- A small nylon cooling fan has to sit true on the tail of a motor shaft at about 23,200 rpm, and come off for bearing service. This part joins the two.
- Shaft, measured from its fan shoulder toward the tail's end: shoulder face out to Ø13.6; ground pilot Ø9.99, 4 mm long; relief 2 mm long; left-hand M8 × 1.25 thread, 8 mm long. The tail ends at 14 mm.
- The shoulder's inner corner has no undercut.
- Fan: glass-filled PA6, Ø54, moulded directly round this part. Its boss is Ø18 and covers the first 10 mm from the shoulder.
- A grille lies 18 mm from the shoulder; with it removed, a spanner can reach the part from the tail's end.
- Loads: the fan's air drag, its inertia at starts and stops, and the tightening torque.
- Air up to 40 °C, with wood dust.
- 5,000 a year.

A thread in the nylon itself would creep and lose its clamping force, so the fan gets a turned C45 insert. Thread and centring are kept apart, because a thread alone has too much play to run true at this speed.

- **Pilot bore:** Ø10 on the Ø9.99 pilot, 0.01 mm of play. It is 5 mm deep for a 4 mm pilot, so the hub seats on the shoulder and not on the step inside.
- **Chamfer:** 0.4 mm at the bore's mouth clears the shoulder's inner corner.
- **Thread:** left-hand M8 over the remaining 9 mm, using all 8 mm of the shaft's thread.
- **Outside:** Ø14 leaves 2 mm of steel round the pilot and 2 mm of nylon under the fan's Ø18 boss. It is drawn plain, and knurled where the fan is moulded on, so that the fan cannot turn or slide.
- **Length:** 14 mm, flush with the tail. The end stands 4 mm out of the fan and carries flats 12 mm across and 3.5 mm long for a spanner.

CAD program (CadQuery, mm):

```python
"""Fan hub. Knurled where the fan is moulded on. It lies on the shaft's shoulder at z = 0, and runs true on its pilot."""

import cadquery as cq

HUB_D, HUB_BORE, HUB_FLATS, HUB_FLATS_L = 14, (10, 5), 12, 3.5
TAIL_L = 14
TAIL_M = 8

hub = (
    cq.Workplane("XY")
    .circle(HUB_D / 2)
    .extrude(TAIL_L)
    .faces("<Z")
    .workplane()
    .cboreHole(TAIL_M, HUB_BORE[0], HUB_BORE[1])
    .faces("<Z")
    .edges(cq.selectors.RadiusNthSelector(0))
    .chamfer(0.4)
)
flats = (
    cq.Workplane("XY", origin=(0, 0, TAIL_L))
    .rarray(1, HUB_FLATS + 4, 1, 2)
    .rect(HUB_D, 4)
    .extrude(-HUB_FLATS_L)
)

result = hub.cut(flats)
```
